- See-through screen between two posts of a welding cell. It shields people in the aisle from arc light and spatter, up to at least 1.65 m above the floor.
- Clear width between the posts: 1,019.5 mm. The posts are 1,870 mm high.
- Six fixing lugs with M6 threads, three on each post, 18 mm in from its side and 195, 955 and 1,715 mm above the floor. The screws' flanged heads are at least 13 mm across.
- Supervisors must be able to watch the work through it.
- The shop's temperature changes with the seasons, and the posts are steel.
- Six to a cell, 240 a year.

Glass would shatter and sheet steel would hide the work, so this is tinted welding-grade polycarbonate, 4.76 mm thick. The sheet is 1,013.5 × 1,805 mm and weighs 10.4 kg, which one person can lift in. Its top edge stands 1,860 mm above the floor, its lower edge 55 mm.

It leaves 3 mm to each post. Polycarbonate grows about 0.055 mm per metre and degree more than steel. The six holes are therefore 8 mm for M6 screws, which lets the 1,810 mm between opposite corner holes follow a change of about 20 °C. The flanged heads still cover the holes.

The holes' centres lie 15 mm from the panel's side edges, and the corners are rounded to 6 mm. Outline and holes are routed in one set-up.

CAD program (CadQuery, mm):

```python
"""Wide panel, drawn lying flat: y is the height above the floor, and x = 0 is midway between the posts."""

import cadquery as cq

POST = 63.5
BAYS = {"wide": 1083, "middle": 974, "narrow": 880}
CLIP_REACH = 18
CLIP_Z = (195, 955, 1715)
PANEL_T, PANEL_Z, PANEL_GAP, PANEL_HOLE = 4.76, (55, 1860), 3, 8


def both(size):
    return -size, size


def panel_outline(bay):
    return (
        cq.Sketch()
        .rect(BAYS[bay] - POST - 2 * PANEL_GAP, PANEL_Z[1] - PANEL_Z[0])
        .vertices()
        .fillet(6)
        .moved(cq.Location(cq.Vector(0, sum(PANEL_Z) / 2, 0)))
    )


def panel_holes(bay):
    return [(x, y) for x in both((BAYS[bay] - POST) / 2 - CLIP_REACH) for y in CLIP_Z]


result = (
    cq.Workplane("XY")
    .placeSketch(panel_outline("wide"))
    .extrude(PANEL_T)
    .workplane(offset=PANEL_T, origin=(0, 0, 0))
    .pushPoints(panel_holes("wide"))
    .hole(PANEL_HOLE)
)
```
